This link turns on a robot's base and carries its upper arm between two cheeks. Datum: the vertical axis and the lower face. From below, a reducer's 110 mm body enters 15.5 mm, its flange held by sixteen M4 on a 118 mm circle; cables rise through its centre. The shoulder axis runs crosswise, 50 mm forward and 157 mm up. The arm's barrel there, up to 141 mm in diameter and 160 mm long, swings from 64° back to 102° forward. On the left, 80.5 mm from the middle, the shoulder reducer's output has twelve M5 threads on a 62 mm circle, slots for two 6 mm dowels on a 68 mm circle, and a 50 mm recess; an 88 mm cap, 7 mm thick, closes the cheek over them. On the right, a 50 mm sleeve supports the arm and passes the cables, which are laid from that side under a cover. Loads are 353 N m of drive, and 9.3 kN on a 14 mm stop peg on the right, 56 mm from the shoulder axis and 10° forward of straight down. An 8 mm pin in the lower face, 81.5 mm behind the vertical axis, stops the turn on the base and bears 2.5 kN. The robot, 57 kg, is lifted by two M8 eyebolts on each side. Coolant splashes it. Yearly need: 1,000.

The cables need a hollow from the centre to the right cheek, wider than any opening into it, so the turret is sand cast in A356 round cores. One core forms the hollow, another the saddle between the cheeks. The seats are machined afterwards.

The saddle leaves 1.5 mm beside each end of the barrel. Its floor is 84 mm high under the barrel and falls away toward front and back, which gives the arm its swing.

The left cheek takes the drive. It is 28.5 mm thick at the output, so that M5 x 30 screws can be sunk 6 mm into it, and a 50 mm bore lets a ring centre the output from outside.

The right cheek is a 10.5 mm wall, bored to 50.6 mm so that the sleeve can find its own axis. The stop peg passes through a reamed hole in the same wall, where the blow presses with a mean 9,300 / (14 x 10.5) = 63 MPa.

The part in CadQuery (millimetres):

```python
"""Turret."""

import math
import cadquery as cq

FRONT = (1, 0, 0)
LEFT = (0, 1, 0)
RIGHT = (0, -1, 0)
UP = (0, 0, 1)
DOWN = (0, 0, -1)
PITCH = {3: 0.5, 4: 0.7, 5: 0.8, 6: 1.0, 8: 1.25, 10: 1.5, 12: 1.75}  # ISO 261 coarse
CLEARANCE = {3: 3.4, 4: 4.5, 5: 5.5, 6: 6.6, 8: 9, 10: 11, 12: 14}  # ISO 273
HEAD = {3: 5.5, 4: 7, 5: 8.5, 6: 10, 8: 13, 10: 16}  # ISO 4762
DRILL_POINT = 140
LEAD_IN = 0.5
DRAFT = 1.5
WALL = 5  # castings
COVER_GRIP = 4
TICK, TICK_DEPTH, ZERO_TICK, SIDE_TICK = 1, 1, 5, 2.5  # engraved mastering marks: width, depth, lengths
VERNIER_PITCH = 2.2


class Bolts:
    """A screwed joint. Each place lies on the tapped face, z toward the head."""

    def __init__(self, places, size, length, grip):
        self.places = places
        self.size = size
        self.length = length
        self.grip = grip


class Cut:
    """A row of a hole table. Each place lies at the mouth, z outward. A pocket is d by width, with round corners;
    a tick is d long between the centres of its ends."""

    def __init__(self, name, kind, places, d, depth, pitch=0, width=0, corner=0):
        self.name = name
        self.kind = kind  # tap, drill, ream, seat (flat drill), bore, fit (H7 with a lead-in), pocket, tick
        self.places = places
        self.d = d
        self.depth = depth
        self.pitch = pitch
        self.width = width
        self.corner = corner


class Reducer:
    """A strain wave unit. Its flange stands on z = 0 and its output looks up."""

    def __init__(self, flange, flange_screws, body, output, output_screws, recess, pins=()):
        self.flange = flange  # diameter, thickness
        self.flange_screws = flange_screws  # circle, count, size
        self.body = body  # diameter, below the flange, top
        self.output = output  # diameter, face
        self.output_screws = output_screws
        self.recess = recess  # in the output: diameter, depth
        self.pins = pins  # dowel slots in the output: circle, count, width


class Stop:
    """A hard stop: a steel peg runs in a groove, and meets a buffer just past either end of the travel."""

    def __init__(self, radius, angle, peg):
        self.radius = radius
        self.angle = angle
        self.peg = peg


def facing(point, out, x_dir=None):
    return cq.Location(cq.Plane(point, x_dir or (LEFT if abs(out[0]) > 0.5 else FRONT), out))


def above(place, height):
    return place * cq.Location((0, 0, height))


def spun(place, angle):
    return place * cq.Location((0, 0, 0), (0, 0, 1), angle)


def spots(place, points):
    return tuple(place * cq.Location((x, y, 0)) for x, y in points)


def circle_of(place, diameter, count, start=0):
    return tuple(spun(place, start + 360 * k / count) * cq.Location((diameter / 2, 0, 0)) for k in range(count))


def tapped(name, bolts, more=0):
    pitch = PITCH[bolts.size]
    return Cut(name, "tap", bolts.places, bolts.size, math.ceil(bolts.length - bolts.grip + 2 * pitch) + more, pitch)


def passing(name, bolts):
    return Cut(name, "drill", tuple(above(place, bolts.grip) for place in bolts.places), CLEARANCE[bolts.size], bolts.grip + 0.5)


def sunk(name, bolts, depth, room=1.0):
    return Cut(name, "seat", tuple(above(place, bolts.grip + depth) for place in bolts.places), HEAD[bolts.size] + room, depth)


J2_HEIGHT = 457
J2_OFFSET = 50
TURRET_Z = 300
J2_RISE = J2_HEIGHT - TURRET_Z
STOPS = {"J1": Stop(81.5, 180, 8), "J2": Stop(56, -80, 14)}
PEG_CHEEK, PEG_FLANGE, PEG_SCREWS = 10.5, (38, 7), [(0, 14), (0, -14)]  # the wall that a flanged peg passes; its flange: long, thick


def stop_place(axis, face):
    return spun(face, STOPS[axis].angle) * cq.Location((STOPS[axis].radius, 0, 0))


J1_REDUCER = Reducer((130, 12), (118, 16, 4), (110, 15.5, 28), (100, 33), (66, 12, 5), (47, 2.5))  # its flange is hardened and ground for the seal
J2_REDUCER = Reducer((126, 10), (115, 16, 4), (104, 28, 13), (82, 20), (62, 12, 5), (50, 4), pins=(68, 2, 6))
SUPPORT_BEARING = (50, 65, 7)
SLEEVE_FLANGE = (70, 4)
SLEEVE_CIRCLE = 60
SLEEVE_TURN = -105  # where the cables leave it, and one screw of twelve is left out
SLEEVE_WAY = SUPPORT_BEARING[0] + 0.6
TUBE_COLLAR = 3
J1_TUBE = (27, 24, 48, 83)

TURRET_ROWS = (
    (0, -88, 88, -88, 88, 86, 86, 86, 86, 0),
    (22, -87, 88, -99, 95, 82, 96, 82, 92, 0),
    (42, -80, 88, -108, 104, 72, 104, 76, 100, 0),
    (62, -67, 86, -114, 111, 56, 96, 64, 100, 2),
    (84, -51, 86, -114, 115, 34, 54, 42, 64, 7),
    (112, -35, 101, -114, 116, 26, 35, 25, 36, 14),
    (J2_RISE, -20, 120, -114, 116, 24, 33, 21, 33, 17))
BARREL_END = 80
CHEEK_GAP, PAD_GAP = 1.5, 0.5  # from an inner link's end to the cast cheek, and to its machined pad
SADDLE = [(-120, 6), (-78, 34), (-22, 84), (52, 84), (78, 64), (102, 6)]  # floor between the cheeks
LUGS, LUG_D, LUG_END = [(40, 22), (-34, 23)], 17, 100
EYEBOLT_THREAD = 14
TURRET_SEAM_Y = -92
TURRET_SEAM = facing((0, TURRET_SEAM_Y, 0), RIGHT)
TURRET_COVER_PLACES = spots(TURRET_SEAM, [(23, 210), (105, 180), (-34, 90), (61, 70), (0, 24)])
TURRET_WINDOW = (10, 57, 56, 40)  # x, z, long, high
TURRET_FLOOR = 7
J1_SEAT = facing((0, 0, 0), DOWN)
J1_STOP, STOP_PIN_SEAT = stop_place("J1", J1_SEAT), 19
J1_FLANGE_BOLTS = Bolts(circle_of(J1_SEAT, *J1_REDUCER.flange_screws[:2], 180 / J1_REDUCER.flange_screws[1]), J1_REDUCER.flange_screws[2], 20, J1_REDUCER.flange[1])
J1_TUBE_SEAT = above(J1_SEAT, -J1_REDUCER.body[1] - 0.5)
J2_PAD_Y = BARREL_END + PAD_GAP
J2_OUTPUT = spun(facing((J2_OFFSET, J2_PAD_Y, J2_RISE), LEFT), 15)
J2_OUTPUT_BOLTS = Bolts(circle_of(J2_OUTPUT, *J2_REDUCER.output_screws[:2], 180 / J2_REDUCER.output_screws[1]), J2_REDUCER.output_screws[2], 30, 22.5)
J2_SLEEVE = facing((J2_OFFSET, TURRET_SEAM_Y, J2_RISE), RIGHT)
J2_STOP, J2_SLEEVE_PLACE = stop_place("J2", J2_SLEEVE), spun(J2_SLEEVE, SLEEVE_TURN)
J2_PEG_BOLTS = Bolts(spots(J2_STOP, PEG_SCREWS), 5, 16, PEG_FLANGE[1])
J2_SLEEVE_BOLTS = Bolts(circle_of(J2_SLEEVE_PLACE, SLEEVE_CIRCLE, 12)[1:], 5, 12, SLEEVE_FLANGE[1])
CAP_D = 88
CAP_THICK = 7
CAP_CIRCLE = 75
CAP_SEAT_Y = TURRET_ROWS[-1][4] - CAP_THICK
CAP_SEAT = facing((J2_OFFSET, CAP_SEAT_Y, J2_RISE), LEFT)
LEFT_CHEEK = CAP_SEAT_Y - J2_PAD_Y
J2_DOWELS = circle_of(above(J2_OUTPUT, LEFT_CHEEK), *J2_REDUCER.pins[:2])
CAP_BOLTS = Bolts(circle_of(CAP_SEAT, CAP_CIRCLE, 4, 45), 4, 10, 2.8)
TURRET_MOUNT, TURRET_EARTH = spots(TURRET_SEAM, [(14, 98), (-4, 108)])
TURRET_COVER_BOLTS = Bolts((*TURRET_COVER_PLACES, TURRET_MOUNT, TURRET_EARTH), 4, 12, COVER_GRIP)
SADDLE_SLOPE = math.degrees(math.atan2(SADDLE[2][1] - SADDLE[1][1], SADDLE[2][0] - SADDLE[1][0]))
SADDLE_PLUG = cq.Location((SADDLE[1][0], 0, SADDLE[1][1])) * cq.Location((0, 0, 0), (0, 1, 0), -SADDLE_SLOPE) * cq.Location((12, 0, -1.5))
SADDLE_PLUG_D = (38, 22)
J1_MARK = facing((0, TURRET_ROWS[0][4] + 2, 2), LEFT, UP)
J2_MARK = facing((J2_OFFSET + 67.8 + 0.5, BARREL_END + 5, J2_RISE), FRONT)
TURRET_CUTS = [
    Cut("J1 reducer seat", "fit", (J1_SEAT,), J1_REDUCER.body[0], J1_REDUCER.body[1] + 0.5),
    tapped("J1 reducer threads", J1_FLANGE_BOLTS),
    Cut("tube seat", "fit", (J1_TUBE_SEAT,), J1_TUBE[2], TUBE_COLLAR),
    Cut("cable way", "bore", (above(J1_TUBE_SEAT, -TUBE_COLLAR),), J1_TUBE[0] + 1, 6),
    Cut("cap recess", "bore", (above(CAP_SEAT, CAP_THICK + 1),), CAP_D + 1, CAP_THICK + 1),
    Cut("centring bore", "fit", (CAP_SEAT,), J2_REDUCER.recess[0], 31),
    sunk("output screw seats", J2_OUTPUT_BOLTS, 6),
    passing("output screw holes", J2_OUTPUT_BOLTS),
    tapped("cap threads", CAP_BOLTS),
    Cut("left lug threads", "tap", tuple(facing((x, LUG_END, z), LEFT) for x, z in LUGS), 8, EYEBOLT_THREAD, PITCH[8]),
    Cut("right lug threads", "tap", tuple(facing((x, TURRET_SEAM_Y, z), RIGHT) for x, z in LUGS), 8, EYEBOLT_THREAD, PITCH[8]),
    Cut("sleeve way", "bore", (J2_SLEEVE,), SLEEVE_WAY, 11),
    tapped("sleeve threads", J2_SLEEVE_BOLTS, 3),
    tapped("cover threads", TURRET_COVER_BOLTS),
    Cut("plug seat", "pocket", (SADDLE_PLUG * cq.Location((-12, 0, 4)),), SADDLE_PLUG_D[0] + 25, 4, width=SADDLE_PLUG_D[0] + 1, corner=SADDLE_PLUG_D[0] / 2),
    Cut("threading hole", "seat", (SADDLE_PLUG,), SADDLE_PLUG_D[1], 7),
    Cut("J1 stop pin hole", "ream", (J1_STOP,), STOPS["J1"].peg, STOP_PIN_SEAT),
    Cut("J2 peg hole", "ream", (J2_STOP,), STOPS["J2"].peg, PEG_CHEEK + 1),
    tapped("J2 peg threads", J2_PEG_BOLTS, 2),
    Cut("J2 dowel holes", "ream", J2_DOWELS, J2_REDUCER.pins[2], LEFT_CHEEK + 3),
    Cut("J1 zero mark", "tick", (J1_MARK,), ZERO_TICK, 2 + TICK_DEPTH, width=TICK),
    Cut("J2 zero mark", "tick", (J2_MARK,), ZERO_TICK, 0.5 + TICK_DEPTH, width=TICK),
    Cut("J2 scale", "tick", spots(J2_MARK, [(0, k * VERNIER_PITCH) for k in (-2, -1, 1, 2)]), SIDE_TICK, 0.5 + TICK_DEPTH, width=TICK)]


def group(shapes):
    return cq.Workplane().newObject(shapes)


def turned(profile):
    return cq.Workplane("XZ").polyline(profile).close().revolve(360, (0, 0, 0), (0, 1, 0)).val()


def pilot_hole(row):
    """Diameter and full depth of the drill that goes before a tap or reamer."""
    return (round(row.d - row.pitch, 2), row.depth + 2 * row.pitch) if row.kind == "tap" else (round(row.d, 1) - (0.2 if row.d <= 13 else 0.25), row.depth + 1)


def hole_shape(row):
    if row.kind == "tick":
        return cq.Workplane().slot2D(row.d + row.width, row.width).extrude(-row.depth).val()
    if row.kind == "pocket":
        return block(cq.Location((0, 0, -row.depth)), row.d, row.width, row.corner, row.depth, 0)
    r, point = row.d / 2, 1 / math.tan(math.radians(DRILL_POINT / 2))
    if row.kind in ("tap", "ream"):
        d, depth = pilot_hole(row)
        floor = [(0, -depth - point * d / 2), (d / 2, -depth), (d / 2, -row.depth)]
    else:
        floor = [(0, -row.depth - (point * r if row.kind == "drill" else 0))]
    mouth = [(r, -LEAD_IN), (r + LEAD_IN, 0)] if row.kind == "fit" else [(r, 0)]
    return turned([*floor, (r, -row.depth), *mouth, (0, 0)])


def holes(table):
    """What a hole table takes out of a piece."""
    return [shape.moved(place) for row in table for shape in [hole_shape(row)] for place in row.places]


def block(place, length, width, corner, height, draft=DRAFT):
    """A rounded block that stands on a place and narrows by the draft."""
    outline = cq.Sketch().rect(length, width).vertices().fillet(corner)
    return cq.Workplane().placeSketch(outline).extrude(height, taper=draft).val().moved(place)


def boss(place, d, height, draft=DRAFT):
    """A round boss with its end of diameter d on a place; it widens toward its root."""
    return turned([(0, -height), (d / 2 + height * math.tan(math.radians(draft)), -height), (d / 2, 0), (0, 0)]).moved(place)


def beyond(place):
    """All that lies outside a machined face."""
    return cq.Workplane().box(1200, 1200, 300, centered=(True, True, False)).val().moved(place)


def section(station, back, front, right, left, right_a, right_y, left_a, left_y, lean):
    """A link's outline across its length: drafted flanks, round corners and flat sides."""
    half, slope, edges = (front - back) / 2, math.tan(math.radians(DRAFT)), []
    for y, corner_a, corner_y in ((right, right_a, -right_y), (left, left_a, left_y)):
        flank = half - slope * abs(y - corner_y)
        flat = max(flank - corner_a, 0.5)
        edges.append(cq.Edge.makeLine(cq.Vector(-flat, y, 0), cq.Vector(flat, y, 0)))
        for s in (1, -1):
            edges.append(cq.Edge.makeLine(cq.Vector(s * half, 0, 0), cq.Vector(s * flank, y - corner_y, 0)))
            edges.append(cq.Edge.makeBezier([
                cq.Vector(s * flank, y - corner_y, 0),
                cq.Vector(s * (flank - 0.55 * slope * abs(corner_y)), y - 0.45 * corner_y, 0),
                cq.Vector(s * (0.45 * flat + 0.55 * flank), y, 0),
                cq.Vector(s * flat, y, 0)]))
    place = cq.Location((back + half, 0, station)) * cq.Location((0, 0, 0), (0, 1, 0), lean)
    return cq.Wire.assembleEdges(edges).moved(place)


def even(rows, count):
    """Rows at even steps, on curves that pass through the given ones and never overshoot them."""
    spans = [math.hypot(b[0] - a[0], max(abs(v - u) for u, v in zip(a[1:5], b[1:5]))) for a, b in zip(rows, rows[1:])]
    rates = [[(v - u) / h for u, v in zip(a, b)] for a, b, h in zip(rows, rows[1:], spans)]
    slopes = [rates[0], *([2 * p * q / (p + q) if p * q > 0 else 0 for p, q in zip(a, b)] for a, b in zip(rates, rates[1:])), rates[-1]]
    out = []
    for i in range(count):
        s, k = i * sum(spans) / (count - 1), 0
        while k < len(spans) - 1 and s > spans[k]:
            s, k = s - spans[k], k + 1
        t, h = s / spans[k], spans[k]
        out.append([(1 + 2 * t) * (1 - t) ** 2 * a + t * (1 - t) ** 2 * h * p + t * t * (3 - 2 * t) * b + t * t * (t - 1) * h * q
                    for a, b, p, q in zip(rows[k], rows[k + 1], slopes[k], slopes[k + 1])])
    return out


def skin(rows, wall=0):
    """A link's outer body along z, or the room one wall inside it. Its round end turns about the joint in the last row."""
    rows, wires = even(rows, 3 * len(rows) + 1), []
    for k, row in enumerate(rows):
        a, b = rows[max(k - 1, 0)], rows[min(k + 1, len(rows) - 1)]
        sides = [row[i] + wall * min(math.hypot(1, (b[i] - a[i]) / (b[0] - a[0])), 2) * (1 if i % 2 else -1) for i in range(1, 5)]
        wires.append(section(row[0], *sides, *(max(r - wall, 3) for r in row[5:9]), row[9]))
    end = cq.Face.makeFromWires(wires[-1])
    centre = end.Center()
    joint = cq.Location(centre) * cq.Location((0, 0, 0), (0, 1, 0), rows[-1][9])
    back = cq.Workplane().box(400, 400, 10).val().moved(joint * cq.Location((-200, 0, 0)))
    half = end.cut(back).Faces()[0]
    round_end = cq.Solid.revolve(half, 180.0, centre, centre + cq.Vector(*RIGHT))
    return cq.Workplane(obj=cq.Solid.makeLoft(wires)).union(round_end)


def saddle(wall=0):
    """The room between the turret's cheeks, in which the upper arm swings."""
    floor = [(x - math.copysign(wall / 2, x), z - wall * 1.1) for x, z in SADDLE]
    start = (-170, floor[0][1])
    half_width = BARREL_END + CHEEK_GAP + wall
    outline = cq.Sketch().polygon([start, *floor, (170, floor[-1][1]), (170, 280), (-170, 280), start]).vertices().fillet(24)
    return (
        cq.Workplane("XZ", origin=(0, half_width, 0))
        .placeSketch(outline)
        .extrude(2 * half_width)
        .faces("|Y")
        .edges()
        .fillet(3)
    )


def turret_outside():
    body, gap = skin(TURRET_ROWS), saddle()
    old_edges = cq.Compound.makeCompound(body.edges().vals() + gap.edges().vals())

    def is_new(edge):
        return cq.Vertex.makeVertex(*edge.positionAt(0.5).toTuple()).distance(old_edges) > 0.005

    lugs = [boss(facing((x, way[1] * LUG_END, z), way), LUG_D, 34, flare) for x, z in LUGS for way, flare in ((LEFT, 12), (RIGHT, 4))]  # lifting lugs
    pad = boss(facing((J2_OFFSET, J2_PAD_Y, J2_RISE), RIGHT), J2_REDUCER.output[0] - 2, 5)  # pad for the J2 output
    return (
        body.cut(gap)
        .edges()
        .filter(is_new)
        .fillet(2)
        .union(group(lugs))
        .cut(group([beyond(TURRET_SEAM)]))
        .union(group([pad]))
    )


def turret_room():
    """The cables' way from J1 to the right cheek, and the hollow of the left cheek"""
    x, z, long, high = TURRET_WINDOW
    return (
        skin(TURRET_ROWS, WALL + 1)
        .cut(group([saddle(WALL).val(), beyond(above(TURRET_SEAM, -13)), beyond(facing((0, 0, TURRET_FLOOR), DOWN)), beyond(cq.Location((0, 0, 108)))]))
        .cut(group([boss(cq.Location((0, 0, 23)), J1_REDUCER.body[0] + 8, 20, 8), boss(cq.Location((0, 0, 15)), J1_REDUCER.flange[0], 12, 8)]))
        .cut(group([block(cq.Location((8 - STOPS["J1"].radius, 0, 0)), 30, 24, 3, STOP_PIN_SEAT + 5)]))  # round the stop pin
        .cut(group([boss(facing((lug_x, -way[1] * 70, lug_z), way), LUG_D, 34) for lug_x, lug_z in LUGS for way in (LEFT, RIGHT)]))
        .union(group([block(facing((x, -60, z), RIGHT), long, high, 16, 70)]))
        .union(group([turned([(0, -32), (52.5, -30), (52.5, 11), (50, 13.5), (11, 14.5), (11, 30), (0, 30)])]))
    )


turret = turret_outside().cut(turret_room()).cut(group(holes(TURRET_CUTS)))

result = turret
```
